A drone's electronics tray hangs from this lid, and the reserve battery rides on top. Datum: the tray's centre, x across, y forward.

- The tray's rim is 220 x 170 mm with 10 mm corners. Its M3 screws come up from below at (±102, ±77).
- Four rods from the hub, with M4 threads, stand at (±80, ±68).
- The battery's cradle takes M3 screws at (0, -95) and (±40, 31).
- A tether socket with an M16 thread sits at (92, -42).
- Six power leads and two signal leads rise along y = 47, from x = -71 to -7, through a grommet for an 80 x 14 mm slot. Data leads use a 12 mm grommet at (32, 66).

Tray, payload and tether pull down with 65 N in flight; the tether's eye is under the tray at (0, -52.5). The 0.74 kg battery lands at 2 g. Showers are possible. One a drone, 20 a year.

Everything here passes through one flat face, so the lid is a routed sheet. Phenolic laminate insulates beside the power leads, and 2 mm is enough because the load paths are short. Each tray screw stands 24 mm from a hub rod. The tether pulls behind the centre, so the two rear screws carry more than the front ones. Even with all 65 N at its eye, each rear screw takes 65 x 129.5 / 154 / 2 = 27 N. Over that distance this bends a 30 mm wide strip to 27 x 24 / 20 = 32 MPa, and the laminate breaks at about 100 MPa.

The outline follows the tray's rim. At the rear a tongue 88 mm wide reaches 15 mm further, to carry the cradle's screw at y = -95.

The tray's screws come from below, so their holes are 4.2 mm, for nuts pressed into the laminate from above: nobody has to hold a nut there while driving a screw from below. The power and signal leads share one 80 x 14 mm slot, which a grommet can close against rain. The tongue's corners have a 4 mm radius.

The part in OpenSCAD (millimetres):

```openscad
// Tray lid.

$fn = 96;

CLEAR_3 = 3.4;
CLEAR_4 = 4.5;
CLINCH_3 = 4.2;  // hole for nuts that are pressed in
PLATE_T = 2;
ROUTED_R = 2;  // inside corners of routed plates
TRAY = [220, 170];
TRAY_R = 10;
LID_SCREWS = [for (x = [-102, 102], y = [-77, 77]) [x, y]];
HANGERS = [for (x = [-80, 80], y = [-68, 68]) [x, y]];
TONGUE = [88, 15];
CRADLE_SCREWS = [[0, -95], [-40, 31], [40, 31]];
CABLE_SLOT = [80, 14];
CABLE_SLOT_AT = [-40, 47];
DATA_GROMMET_AT = [32, 66];
TETHER_SOCKET_AT = [92, -42];
TETHER_SOCKET_D = 16;
GROMMET_HOLE = 12;

module rounded_rectangle(size, r) {
    offset(r = r)
        square([size[0] - 2 * r, size[1] - 2 * r], center = true);
}

module slot(size) {
    hull()
        for (side = [-1, 1])
            translate([side * (size[0] - size[1]) / 2, 0])
                circle(d = size[1]);
}

module holes(d, places) {
    for (p = places)
        translate(p)
            circle(d = d);
}

module outline() {
    // round the inside corners where the tongue meets the tray
    offset(r = -2 * ROUTED_R)
        offset(delta = 2 * ROUTED_R)
            union() {
                rounded_rectangle(TRAY, TRAY_R);
                translate([0, -TRAY[1] / 2])
                    rounded_rectangle([TONGUE[0], 2 * TONGUE[1]], 2 * ROUTED_R);
            }
}

module lid() {
    translate([0, 0, -PLATE_T])
        linear_extrude(height = PLATE_T)
            difference() {
                outline();
                translate(CABLE_SLOT_AT)
                    slot(CABLE_SLOT);
                holes(CLINCH_3, LID_SCREWS);
                holes(CLEAR_3, CRADLE_SCREWS);
                holes(CLEAR_4, HANGERS);
                holes(TETHER_SOCKET_D + 0.2, [TETHER_SOCKET_AT]);
                holes(GROMMET_HOLE, [DATA_GROMMET_AT]);
            }
}

lid();
```
